A motor's terminal box is screwed to a raised square rim on the housing, and the joint must keep out hosed coolant and oil to IP55. The rim is 80 mm square outside with corners of 9 mm radius, and 73 mm square inside, with solid corners. Four metal collars, 9.7 mm in diameter on a 64 mm square within it, stop the box's flat floor 1.55 mm above the rim. The seal fills that gap, 3,000 times a year.

The collars set the gap, so the sheet's thickness sets the squeeze. With 2 mm rubber closed to 1.55 mm it is pressed by 22 percent, however hard the screws are tightened. NBR stands oil and emulsion.

The shape is a plain square frame, die cut from sheet. The window is 74 mm square with 5 mm corners, which just passes round the four collars with 0.15 mm to spare, so they hold the gasket in place while the box is offered up. No screw passes through the rubber, and the metal contact stays on the dry side.

The outside is 82 mm square, 1 mm past the rim all round. About 3 mm of rubber lies on the rim.

The model, in CadQuery:

```python
"""Box gasket."""

import cadquery as cq

PLINTH_W = 80
GASKET_T = 2

BOX_GASKET = ((PLINTH_W + 2, 10), (PLINTH_W - 6, 5))  # round the four screws


def square(width, radius):
    return (
        cq.Workplane("XY")
        .rect(width, width)
        .extrude(GASKET_T)
        .edges("|Z")
        .fillet(radius)
    )


def gasket(outside, window):
    return square(*outside).cut(square(*window))


result = gasket(*BOX_GASKET)
```
